Joining a handling arm's lower arm to its forearm, this housing also keeps the forearm's gears in oil. From the elbow axis, x rearward and z up, two 140 × 35 mm bearings start at y ±168, astride an arm head 320 wide and 156 across; their caps take 12 M10 on 168. A rod 75 thick, with a 140 mm eye, pulls up to 218 kN on a 65 mm pin at x 270, z 0. The forearm's spindle turns at z 250 in bearings of 180 × 38 at x -100 and 150 × 32 at x 132. Its gear wheel, 330 across, fills x 188 to 238. The pinion lies 220 mm from that line, 37° up from +y, with a 90 × 20 bearing at x 138. A cover with three motors closes the rear at x 315. The forearm's moment peaks at 22.5 kN m; 150 a year, dusty.

Three directions meet here: the elbow axis across, the spindle lengthwise and the rod from below. One ductile iron sand casting joins them without bolted joints in the load path, and cores leave the gear room inside.

The wheel's drum is 384 mm outside and 350 inside, so the wall is 17 thick and the 330 mm wheel has 10 all round. A smaller drum of 236 mm grows from it for the pinion. Both are open to the rear, where the gears go in.

Two ears, 52 mm thick and 204 across, hold the elbow bearings outside the arm's head. The rod's pin sits in two lugs of 37 mm, where half the pull gives 109,000 / (65 × 37) = 45 MPa of pressure. Each lug runs on as a rib to the wall of the spindle's bearing, so that the pull doesn't bend a short stub. The bearing seats and the fork's bores are finish-bored, which holds the 0.04 mm that a 140 mm seat to N7 allows.

The part in build123d (millimetres):

```python
"""Elbow housing."""

import math
from collections import namedtuple
from functools import cache
from build123d import *

CRANK = 270
FOREARM_UP = 250
STOCK = 3  # machining stock on castings
SNUG = 0.012
LEAD = 0.6  # the chamfer that leads into a bore or onto a spigot
O_RING_SEAT = 2.3
TOOLING = 8.5  # holes by which a casting is screwed to the machine's table
PITCH = {3: 0.5, 4: 0.7, 5: 0.8, 6: 1, 8: 1.25, 10: 1.5, 12: 1.75, 16: 2, 20: 2.5, 24: 3}
CLEAR = {3: 3.4, 4: 4.5, 5: 5.5, 6: 6.6, 8: 9, 10: 11, 12: 13.5, 16: 17.5, 20: 22, 24: 26}
SUNK_HEAD = 2.24  # of a countersunk screw, in diameters
Bearing = namedtuple("Bearing", "name bore d width grams")
Gear = namedtuple("Gear", "module teeth width thinned", defaults=(0.1,))  # thinned: its share of the backlash
Bolts = namedtuple("Bolts", "count pcd size")
ELBOW_BEARING = Bearing("tapered roller bearing 32216", 80, 140, 35.25, 2100)
ROD_EYE = 140
LUG_D = 120
LUG_BORE = 65
LUG_IN = 40
LUG_OUT = 77
NOSE = -116
DRUM_FRONT = 128
REAR_FACE = 315
BIG_DRUM_D = 384
SMALL_DRUM_D = 236
EAR_IN, EAR_OUT, EAR_D = 166, 218, 204
CAP_BOLTS = Bolts(12, 168, 10)
WHEEL_4 = Gear(5, 64, 50)
PINION_4 = Gear(5, 24, 54)
SHAFT_GEAR, MOTOR_GEAR = Gear(2.5, 53, 20), Gear(2.5, 35, 22)
MOTOR_ANGLES = {4: 37, 5: 190, 6: -62}  # about axis 4, from +y toward +z
FRONT_BEARING = Bearing("tapered roller bearing 32024", 120, 180, 38, 3250)
REAR_BEARING = Bearing("tapered roller bearing 32020", 100, 150, 32, 1900)
PINION_BEARING = Bearing("cylindrical roller bearing NJ 210", 50, 90, 20, 490)
FLANGE_D = 242
ADD, CUT, KEEP = Mode.ADD, Mode.SUBTRACT, Mode.INTERSECT
X, Y, Z = Vector(1, 0, 0), Vector(0, 1, 0), Vector(0, 0, 1)


def facing(way, x=0, y=0, z=0):
    """The plane through a point that looks this way. Its x is X, or Y if it looks along X."""
    return Plane((x, y, z), x_dir=Y if abs(way.X) > 0.5 else X, z_dir=way)


def polar(r, angle):
    return r * math.cos(math.radians(angle)), r * math.sin(math.radians(angle))


def circle_of(bolts, start=None, without=()):
    """The places of a bolt circle; it starts half a step off the x axis."""
    step = 360 / bolts.count
    return [polar(bolts.pcd / 2, (step / 2 if start is None else start) + k * step) for k in range(bolts.count) if k not in without]


def both(points):
    """Points (x, y) and their images across the x axis, as a closed outline."""
    return [*points, *((x, -y, *rest) for x, y, *rest in reversed(points) if y)]


def outline(points, radius=0):
    """A face through the points; a third number, or else radius, rounds that corner, as far as its sides allow."""
    corners, count = [Vector(p[0], p[1]) for p in points], len(points)
    ways = [(corners[(k + 1) % count] - c).normalized() for k, c in enumerate(corners)]
    halves = [math.acos(max(-1, min(1, ways[k - 1].dot(ways[k])))) / 2 for k in range(count)]
    wanted = [(p[2] if len(p) > 2 else radius) * math.tan(h) for p, h in zip(points, halves)]
    share = [min(1, 0.98 * (corners[(k + 1) % count] - c).length / (wanted[k] + wanted[(k + 1) % count] + 1e-9)) for k, c in enumerate(corners)]
    backs = [w * min(share[k - 1], share[k]) for k, w in enumerate(wanted)]
    edges = []
    for k, c in enumerate(corners):
        start, end, after = c - ways[k - 1] * backs[k], c + ways[k] * backs[k], (k + 1) % count
        if backs[k] > 1e-6:
            edges.append(Edge.make_tangent_arc(start, ways[k - 1], end))
        edges.append(Edge.make_line(end, corners[after] - ways[k] * backs[after]))
    face = Face(Wire(edges))
    return face if face.normal_at().Z > 0 else -face


def slab(plane, shape, z0, z1, mode=ADD, radius=0):
    """An outline or a sketch on a plane, extruded from z0 to z1."""
    face = outline(shape, radius) if isinstance(shape, list) else shape
    extrude(plane.offset(z0) * face, z1 - z0, dir=plane.z_dir, mode=mode)


def side(shape, y0, y1, mode=ADD, radius=0):
    """A side view (x, z), extruded from y0 to y1."""
    slab(Plane.XZ, shape, -y1, -y0, mode, radius)


def block(x0, x1, y0, y1, z0, z1, mode=ADD, radius=0):
    slab(Plane.XY, [(x0, y0), (x1, y0), (x1, y1), (x0, y1)], z0, z1, mode, radius)


def disc(plane, d, z0, z1, mode=ADD, at=((0, 0),)):
    with Locations(*(plane.location * Pos(x, y, (z0 + z1) / 2) for x, y in at)):
        Cylinder(d / 2, abs(z1 - z0), mode=mode)


def turned(profile, plane=Plane.XY, mode=ADD):
    """Points (diameter, z), revolved about the plane's normal; a third number rounds that corner."""
    half = outline([(p[0] / 2, *p[1:]) for p in profile])
    revolve(plane * (Plane.XZ * half), Axis(plane.origin, plane.z_dir), mode=mode)


def cornered(z, x0, x1, y0, y1, radius):
    return Pos(0, 0, z) * outline([(x0, y0), (x1, y0), (x1, y1), (x0, y1)], radius)


Seat = namedtuple("Seat", "plane d depth inner over boss", defaults=(0, 0, STOCK + 1, 0))  # a face, recess or bore; its floor ends at `inner`, or at a `boss`
Holes = namedtuple("Holes", "plane at d depth kind", defaults=("plain",))  # plain, through, flat, countersunk (d is the screw's), reamed (short of the point), pinned (to the point), tapped, gland (pitch 1.5), tooling
Lead = namedtuple("Lead", "plane d spigot", defaults=(False,))  # the chamfer at the mouth of a bore, or on the end of a spigot


def fit_bore(plane, d, *more):
    """A bore that something is fitted into."""
    return [Seat(plane, d, *more), Lead(plane, d)]


def tapped(plane, at, size, depth, through=False):
    return Holes(plane, at, size, depth + 2 * PITCH[size] * through, "tapped")


def tooling(plane, at, depth):
    return Holes(plane, at, TOOLING, depth, "tooling")


def tooling_across(at, y, depth):
    """Tooling holes in line through a near and a far wall; at is (x, z)."""
    return [tooling(facing(Y * s, y=s * y), [(x, -s * z) for x, z in at], depth) for s in (-1, 1)]


def dowelled(plane, at, d, depth):
    return Holes(plane, at, d, depth, "pinned")


def o_ring_d(pilot):
    return pilot + 8


def o_ring_seat(plane, pilot):
    return [Seat(plane, o_ring_d(pilot), O_RING_SEAT, pilot - 10), Lead(plane.offset(-O_RING_SEAT), pilot)]


def pilot_depth(holes):
    return holes.depth + 3 * PITCH[holes.d]


def cutters(feature):
    """What a feature takes away."""
    if isinstance(feature, Seat):
        top, high = feature.plane.offset(-feature.depth), feature.depth + feature.over
        cut = Solid.make_cylinder(feature.d / 2, high, top)
        return [cut.cut(Solid.make_cylinder(feature.boss / 2, high, top)) if feature.boss else cut]
    if isinstance(feature, Lead):
        r, out = feature.d / 2, -1 if feature.spigot else 1
        edge = outline([(r + out * (LEAD + 0.2), 0.2), (r - out * 0.2, 0.2), (r - out * 0.2, -LEAD - 0.2)])
        return [Solid.revolve(Plane.XZ * edge, 360, Axis.Z).moved(feature.plane.location)]
    r, depth = feature.d / 2, feature.depth
    profile = [(0, 1), (r, 1), (r, -depth), (0, -depth)]
    if feature.kind == "tapped":
        core, end = r - PITCH[feature.d] / 2, pilot_depth(feature)
        profile[3:] = [(core, -depth), (core, -end), (0, -end - 0.6 * core)]
    elif feature.kind == "reamed":
        profile[3:] = [(r - 0.15, -depth), (r - 0.15, -depth - 0.6), (0, -depth - 0.6 - 0.6 * r)]
    elif feature.kind == "pinned":
        profile[3:] = [(r - 0.15, -depth), (0, -depth - 0.6 * (r - 0.15))]
    elif feature.kind == "plain":
        profile[3] = (0, -depth - 0.6 * r)
    elif feature.kind == "countersunk":
        head, r = SUNK_HEAD * r, CLEAR[feature.d] / 2
        profile[1:3] = [(head + 1, 1), (r, r - head), (r, -depth)]
    hole = Solid.revolve(Plane.XZ * outline(profile), 360, Axis.Z)
    return [hole.moved(feature.plane.location * Pos(x, y)) for x, y in feature.at]


def machine(features):
    """Cuts the seats and their chamfers one by one, then the counterbores, then the holes."""
    for feature in features:
        if not isinstance(feature, Holes):
            add(cutters(feature), mode=CUT, clean=False)
    for sunk in (True, False):
        if holes := [cutter for f in features if isinstance(f, Holes) and sunk == (f.kind in ("flat", "plain")) for cutter in cutters(f)]:
            add(holes, mode=CUT, clean=False)


def centres(a, b):
    return a.module * (a.teeth + b.teeth) / 2


PIN_FLANGE_D, PIN_SCREWS = 104, circle_of(Bolts(3, 86, 8), start=0)


def pin_features(x, z):
    """The fork that holds a rod pin."""
    near = facing(-Y, x, -LUG_OUT, z)
    return [Seat(near, PIN_FLANGE_D + 4, 0, 50), *(f for lug in (near, facing(Y, x, LUG_OUT, z)) for f in fit_bore(lug, LUG_BORE, LUG_OUT - LUG_IN + 1)), tapped(near, PIN_SCREWS, 8, 16)]


def motor_at(axis):
    """Where a wrist motor stands on the rear cover: y, and z from axis 4."""
    return polar(centres(WHEEL_4, PINION_4) if axis == 4 else centres(SHAFT_GEAR, MOTOR_GEAR), MOTOR_ANGLES[axis])


AXIS_4 = facing(X, z=FOREARM_UP)
DRIVE_4 = facing(X, 0, motor_at(4)[0], FOREARM_UP + motor_at(4)[1])
SMALL_DRUM_FRONT = 112
REAR_SCREWS = [polar(179, a) for a in (82, 110, 140, 226, 252, 334, 358)] + [tuple(Vector(motor_at(4)) + Vector(polar(109, a)))[:2] for a in (-25, 15, 65, 100)]
REAR_DOWELS = [polar(179, a) for a in (125, 239)]
REAR_SEAT = 132  # of the spindle's rear bearing
PINION_CAP_BOLTS = Bolts(12, 112, 6)
LABEL_PADS = [(-64, -32, 150, 225), (-55, 78, 107, 136)]  # on the near side: x from and to, z from and to
ELBOW_CLIP = Plane((160, -212, 70), -Z, -Y)  # of the wrist's cables
INDEX_AT, INDEX_SCREWS = (-100, -128, FOREARM_UP - 10), [(0, -22), (0, 22)]


@cache
def elbow_room():
    with BuildPart() as room:
        turned([(0, NOSE - 10), (164, NOSE - 10), (164, NOSE + 62), (206, NOSE + 72, 6), (262, 92, 10), (140, 104, 6), (136, REAR_SEAT + 34),
                (186, REAR_SEAT + 34, 4), (196, REAR_SEAT + 4, 10), (296, REAR_SEAT + 10, 10), (312, REAR_SEAT + 34, 6), (350, REAR_SEAT + 34, 12), (350, REAR_FACE - 34), (334, REAR_FACE - 26), (334, REAR_FACE + 10), (0, REAR_FACE + 10)], AXIS_4)
        turned([(0, SMALL_DRUM_FRONT - 10), (80, SMALL_DRUM_FRONT - 10), (80, REAR_SEAT + 32), (200, REAR_SEAT + 32, 10), (200, REAR_FACE + 10), (0, REAR_FACE + 10)], DRIVE_4)
        disc(Plane.XZ, ROD_EYE + 25, -LUG_IN - 10, LUG_IN + 10, CUT, at=[(CRANK, 0)])  # the wall over the rod's eye
    return room.part


def web(more=0):
    """The body between the ears and the nose."""
    return loft([cornered(40, -92, 134, -EAR_OUT + 6 - more, EAR_OUT - 6 + more, 10), cornered(100, -98, 140, -EAR_OUT + 10 - more, EAR_OUT - 10 + more, 14),
                 Pos(0, 0, 256) * outline(both([(-92, 108 + more), (136, 160 + more)]), 14)], ruled=True)


@cache
def web_room():
    with BuildPart() as room:
        loft([cornered(114, -72, 112, -178, 178, 20), Pos(0, 0, 215) * outline(both([(-68, 118), (112, 150)]), 20)], ruled=True)
        block(-40, 80, -110, 110, 80, 125, radius=20)
        turned([(0, NOSE), (236, NOSE), (296, 100), (296, 140), (0, 140)], AXIS_4, CUT)
    return room.part


@cache
def elbow_casting():
    with BuildPart() as housing:
        turned([(0, NOSE - STOCK), (FLANGE_D, NOSE - STOCK), (FLANGE_D, NOSE + 26, 3), (228, NOSE + 30, 6), (300, DRUM_FRONT - 18, 16), (BIG_DRUM_D, DRUM_FRONT + 4, 14),
                (BIG_DRUM_D, REAR_FACE + STOCK), (0, REAR_FACE + STOCK)], AXIS_4)
        turned([(0, SMALL_DRUM_FRONT - STOCK), (140, SMALL_DRUM_FRONT - STOCK), (146, SMALL_DRUM_FRONT + 4), (SMALL_DRUM_D, SMALL_DRUM_FRONT + 4, 12), (SMALL_DRUM_D, REAR_FACE + STOCK), (0, REAR_FACE + STOCK)], DRIVE_4)
        slab(AXIS_4, [(30, 170), (30, 189), (67.5, 180, 36), (92, 215), (100, 180)], DRUM_FRONT + 20, REAR_FACE - 8)  # the blend between the two drums
        web()
        for x0, x1, z0, z1 in LABEL_PADS:
            with BuildPart():
                web(3)
                side([(x0, z0), (x1, z0), (x1, z1), (x0, z1)], -EAR_OUT, -100, KEEP, radius=3)
        turned([(0, -30), (26, -30), (22, 0, 6), (0, 0)], facing(-Y, 136, -192, 160))  # the boss where the web meets the drum
        side([(126, 46), (176, 56), (176, 84), (126, 98)], ELBOW_CLIP.origin.Y, -190, radius=8)
        disc(Plane.XZ, EAR_D, -EAR_OUT - STOCK, EAR_OUT + STOCK)
        side([(-60, -150), (-60, 96), (100, 96, 20), (160, 40), (160, -150)], -EAR_IN, EAR_IN, CUT)
        slab(Plane.YZ, [(-EAR_IN, -150), (EAR_IN, -150), (EAR_IN, 96, 24), (-EAR_IN, 96, 24)], -200, -60, CUT)  # the arch between the ears
        disc(Plane.XZ, EAR_D + 2, -EAR_IN, EAR_IN, CUT)
        for y0, y1 in ((-LUG_OUT - STOCK, -LUG_IN), (LUG_IN, LUG_OUT)):
            side([(DRUM_FRONT - 4, 100), (DRUM_FRONT + 8, 60), (CRANK - 43, -40), (CRANK + 42, 20), (CRANK + 42, 90)], y0, y1)  # each lug runs on as a rib to the bearing's wall
            disc(Plane.XZ, LUG_D, -y1, -y0, at=[(CRANK, 0)])
        # their roots: a saddle between them, and a wide radius outside
        side([(DRUM_FRONT + 9, 72), (DRUM_FRONT + 9, 59.5), (156, 40, 20), (CRANK - 50, 40), (CRANK - 50, 72)], -LUG_IN - 1, LUG_IN + 1)
        for s in (-1, 1):
            slab(Plane.YZ, [(s * 70, 56), (s * (LUG_OUT + STOCK), 56), (s * (LUG_OUT + 9), 66, 20), (s * 140, 122), (s * 70, 100)], DRUM_FRONT + 12, CRANK + 42)
        disc(Plane.XZ, ROD_EYE + 5, -LUG_IN, LUG_IN, CUT, at=[(CRANK, 0)])
        block(192, 298, -122, -68, 380, 456, radius=6)  # pad for the user's equipment
        block(-114, -86, INDEX_AT[1], -100, INDEX_AT[2] - 36, INDEX_AT[2] + 36, radius=3)  # pad of the axis 4 index
        add(elbow_room(), mode=CUT)
        add(web_room(), mode=CUT)
    return housing.part


def elbow_features():
    nose, rear, front = facing(-X, NOSE, 0, FOREARM_UP), AXIS_4.offset(REAR_FACE), Plane(DRIVE_4.offset(SMALL_DRUM_FRONT).origin, Y, -X)
    features = [
        Seat(nose, FLANGE_D + 30, 0, 150),
        *fit_bore(nose, FRONT_BEARING.d - SNUG, 16 + FRONT_BEARING.width, 150),
        Seat(rear, BIG_DRUM_D + 4, 0, 320),
        Seat(DRIVE_4.offset(REAR_FACE), SMALL_DRUM_D + 4, 0, 180),
        *fit_bore(AXIS_4.offset(REAR_SEAT + 34), REAR_BEARING.d - SNUG, 34, 126),
        tapped(rear, REAR_SCREWS, 8, 16),
        dowelled(rear, REAR_DOWELS, 10, 18),
        Seat(front, 146, 0, 70, over=20),
        Seat(front, PINION_BEARING.d - SNUG, 26 + PINION_BEARING.width, 70),
        *o_ring_seat(front, PINION_BEARING.d),
        tapped(front, circle_of(PINION_CAP_BOLTS), 6, 12),
        tapped(facing(-Y, *INDEX_AT), INDEX_SCREWS, 6, 12),
        tapped(facing(Z, 245, -95, 456), [(-35, 0), (35, 0)], 10, 12),
        tooling(facing(X, 298), [(-95, 431)], 107),
        tapped(ELBOW_CLIP, [(0, 0)], 8, 22, through=True),
        tooling(facing(X, CRANK + 42), [(-58, 50), (58, 50)], 90), tooling(facing(-X, DRUM_FRONT + 10), [(-58, -50), (58, -50)], 90),
        *tooling_across([(-84, 76), (116, 60)], EAR_OUT - 4, 50),
        *tooling_across([(212, 34)], LUG_OUT + STOCK, 42),
    ]
    for s in (-1, 1):
        ear = facing(Y * s, y=s * EAR_OUT)
        features += [Seat(ear, EAR_D + 4, 0, 120), Seat(ear, ELBOW_BEARING.d - SNUG, EAR_OUT - EAR_IN + 1), *o_ring_seat(ear, ELBOW_BEARING.d), tapped(ear, circle_of(CAP_BOLTS), 10, 20)]
    return features + pin_features(CRANK, 0)


blank = elbow_casting()
features = elbow_features()

with BuildPart() as piece:
    add(blank, clean=False)
    machine(features)

result = piece.part
```
